- Holds the upper ear of the servo that tilts a drone's camera.
- Datum: the point where the roll and tilt axes cross; X outward along the tilt axis, H up, Y fore and aft.
- Two yoke plates, with inner faces 21 mm apart, stand either side. Each has a 3.8 mm hole for an M3 screw at X 136, H 64.2.
- The servo's ear lies against the plane X 122, from the inner side. Its two M3 screws are at H 64, Y ±5, and reach 5.5 mm past that plane.
- The servo's case ends at H 60, just below.
- Stay within 160 mm of the datum.
- At stall the servo pushes the post fore or aft with about 70 N.
- 200 a year; vibration.

The post is a plain block between the plates, 21 mm long, 8 mm high and 18 mm deep, milled from 6061 and anodised. At 200 a year a block with drilled and tapped holes needs no tooling.

Its underside is at H 60.2, so it clears the servo's case by 0.2 mm. The inner end, at X 122, has two M3 threads 10 mm apart for the ear. They are 6.5 mm deep, enough for the 5.5 mm of screw.

One cross hole takes a screw from each yoke plate. It lies 14 mm in from the ear's face, which leaves 4.5 mm between it and the bottoms of the servo's holes. The hole is drilled through at 2.5 mm and tapped 6.5 mm from each side.

The 70 N acts 14 mm from the cross screws and tries to turn the post. Its broad ends, 8 x 18 mm and clamped flat against the plates, resist that. The plates' larger holes let the post settle to the servo before it is tightened.

The part in build123d (millimetres):

```python
"""Servo post. Carries the tilt servo's upper ear.
The origin is the middle of the face that takes the ear, at the brief's X 122, H 64.2. Here Z runs outward, Y is up, and X runs fore and aft."""

from build123d import *

M3 = 3
M4 = 4
M6 = 6
PITCH = {M3: 0.5, M4: 0.7, M6: 1}
SHORT_SPACER = 21
SERVO = (40, 20, 37)
SERVO_AXIS = 10
SERVO_HOLES = (48, 10)
SERVO_PLAY = 0.4
MODULE = 1
PINION_TEETH = 18
TILT_TEETH = 82
TILT_CENTRES = MODULE * (PINION_TEETH + TILT_TEETH) / 2
POST_L = 18
POST_H = 8
POST_SCREW = 14
CROSS_THREAD = 6.5
YOKE_Y = SHORT_SPACER / 2
POST_LEVEL = TILT_CENTRES + SERVO_AXIS + SERVO_PLAY / 2 + POST_H / 2
SERVO_MID = SERVO[0] / 2 - SERVO_AXIS
SERVO_SCREWS = [(SERVO_MID + a * SERVO_HOLES[0] / 2, b * SERVO_HOLES[1] / 2) for a in (-1, 1) for b in (-1, 1)]
ON_BASE = (Align.CENTER, Align.CENTER, Align.MIN)


def toward(point, way, x_dir=None):
    return Location(Plane(origin=point, x_dir=x_dir, z_dir=way))


def tapped(places, size, thread):
    with Locations(*places):
        CounterBoreHole((size - PITCH[size]) / 2, size / 2, thread, thread + 3 * PITCH[size])


with BuildPart() as post:
    Box(SHORT_SPACER, POST_H, POST_L, align=ON_BASE)
    tapped([toward((y, TILT_CENTRES - x - POST_LEVEL, 0), (0, 0, -1)) for x, y in SERVO_SCREWS[:2]], M3, CROSS_THREAD)
    with Locations(toward((0, 0, POST_SCREW), (1, 0, 0))):
        Hole((M3 - PITCH[M3]) / 2)
    with Locations(*[toward((side * YOKE_Y, 0, POST_SCREW), (side, 0, 0)) for side in (-1, 1)]):
        Hole(M3 / 2, CROSS_THREAD)

result = post.part
```
